- A removable holder that carries a sealed 96-well plate in the drawer of a PCR instrument. Users lift it out without tools, wash it and wipe it with ethanol.
- Datum: centre of the drawer's seat, z up, mm.
- Drawer: well 133.2 × 118.6, 6.5 deep, right rear corner cut 4.5. The seat is open by 125.2 × 108.
- Plate: 127.76 × 85.48, right rear corner cut 4.5. It has 8 × 12 tubes at 9 pitch, 6 across; their tips hang 13.4 below its foot, and its deck's underside lies 5.6 above it.
- A cushion frame, 115 × 79 × 1, goes between holder and deck.
- Thermal block: 107 × 71, up to 100 °C. Its top moves from z −15.5 to 3.5 and lifts the plate. When it sinks, the holder must strip the plate off.
- Gloved fingers grip the plate by its long edges.
- 1,500 a year.

**The nest places the plate.** It is 128.4 x 86.2 mm, which leaves about 0.3 mm on each side, with a lead-in round its top. A cut corner inside keys the plate; another outside keys the holder to the drawer.

**Height.** The plate's foot stands on a 2 mm floor, so the tube tips hang 4.1 mm above the lowered block.

**A raised grid strips the plate.** Its 96 holes are 7.4 mm wide: tubes of 6 mm pass freely, and 1.6 mm of web remains between them. Its top is at 6.6 mm, so the 1 mm cushion just meets the plate's deck. Underneath, it is hollowed to 111 x 75 mm, and the rising block enters with 2 mm round it.

**Finger scoops.** Two conical hollows, 32 mm across at the top, open the middle of the long edges to a gloved finger.

**Moulded in glass-filled PBT.** It stands the block's heat, washing and ethanol. The broad strips at front and rear are cored from below to keep walls near 2 mm.

The model, in CadQuery:

```python
"""Plate holder."""

import math

import cadquery as cq


def grid(xs, ys):
    return [(x, y) for x in xs for y in ys]


def pm(half, middle=0):
    return middle - half, middle + half


DRAFT = 1
PITCH = 9
COLUMNS = 12
ROWS = 8
NEST, HOLDER, HOLDER_H, HOLDER_WALL = (128.4, 86.2), (132.4, 118), 7.5, 2  # SBS nest
GRID = (115, 79)
GRID_H = 6.6
GRID_HOLE = 7.4
GRID_R = 5
SCOOP_D = 32
HOLDER_SLOTS, HOLDER_SLOT = grid(pm(26.5), (-41.3,)), (30, 2.6)
KEY = 4.5  # the cut corner at A12 keys the plate to the holder, and the holder to the tray


def windows(size, places=((0, 0),), r=1):
    return cq.Sketch().push(places).rect(*size).reset().vertices().fillet(r).reset()


def cut_corner(sketch, size, key=KEY):
    return sketch.push([(size[0] / 2, size[1] / 2)]).regularPolygon(key, 4, mode="s").reset()


def level(z):
    return cq.Workplane("XY", origin=(0, 0, z))


def scoops(z, r_bottom, r_top, height):
    cone = cq.Solid.makeCone(r_bottom, r_top, height)
    places = grid((0,), pm(NEST[1] / 2 - 3))
    return level(z).pushPoints(places).eachpoint(lambda loc: cone.moved(loc), True)


def nest_outline(grow=0):
    """The nest's outline with every side moved out by grow, and sharp ends on the cut corner."""
    size = [side + 2 * grow for side in NEST]
    # corners stay clear of the plate's
    return cut_corner(windows(size, r=0.6 + grow), size, KEY + (2 - math.sqrt(2)) * grow)


def nest_hollow(z, height, taper):
    """The nest's outline at z, widening upwards by the taper angle."""
    top = nest_outline(height * math.tan(math.radians(taper)))
    return (
        level(z)
        .placeSketch(nest_outline(), top.moved(cq.Location((0, 0, height))))
        .loft(ruled=True)
    )


def holder_room():
    """The hollows under the holder: one for the block, and one in each broad strip."""
    strip = (HOLDER[1] - NEST[1]) / 2
    strips = cut_corner(
        windows(
            (HOLDER[0] - 2 * HOLDER_WALL, strip - 2 * HOLDER_WALL),
            grid((0,), pm((NEST[1] + strip) / 2)),
        ),
        [size - 2 * HOLDER_WALL for size in HOLDER],
    )
    block = windows([size - 2 * HOLDER_WALL for size in GRID], r=GRID_R - HOLDER_WALL)
    return (
        level(0)
        .placeSketch(strips)
        .extrude(HOLDER_H - HOLDER_WALL, taper=DRAFT)
        .cut(scoops(0, SCOOP_D / 2 - 5, SCOOP_D / 2 + 2.5, HOLDER_H))
        .union(level(0).placeSketch(block).extrude(GRID_H - HOLDER_WALL, taper=DRAFT))
    )


holder = (
    level(0)
    .placeSketch(cut_corner(windows(HOLDER, r=2), HOLDER))
    .extrude(HOLDER_H, taper=0.6)
    .cut(nest_hollow(HOLDER_WALL, HOLDER_H, 0.6))
    .cut(nest_hollow(HOLDER_H - 1, 1.5, 40))  # lead-in
    # finger scoops
    .cut(scoops(HOLDER_WALL, SCOOP_D / 2 - 5.5, SCOOP_D / 2, HOLDER_H - HOLDER_WALL))
    .union(
        level(HOLDER_WALL)
        .placeSketch(windows(GRID, r=GRID_R))
        .extrude(GRID_H - HOLDER_WALL, taper=DRAFT)
    )
    .cut(holder_room())
    .cut(
        level(0)
        .rarray(PITCH, PITCH, COLUMNS, ROWS)
        .circle(GRID_HOLE / 2)
        .extrude(HOLDER_H)
    )
    .cut(
        level(0)
        .pushPoints(HOLDER_SLOTS)
        .box(*HOLDER_SLOT, HOLDER_H, centered=(True, True, False))
        .edges("|Z")
        .fillet(0.5)
    )
)

result = holder
```
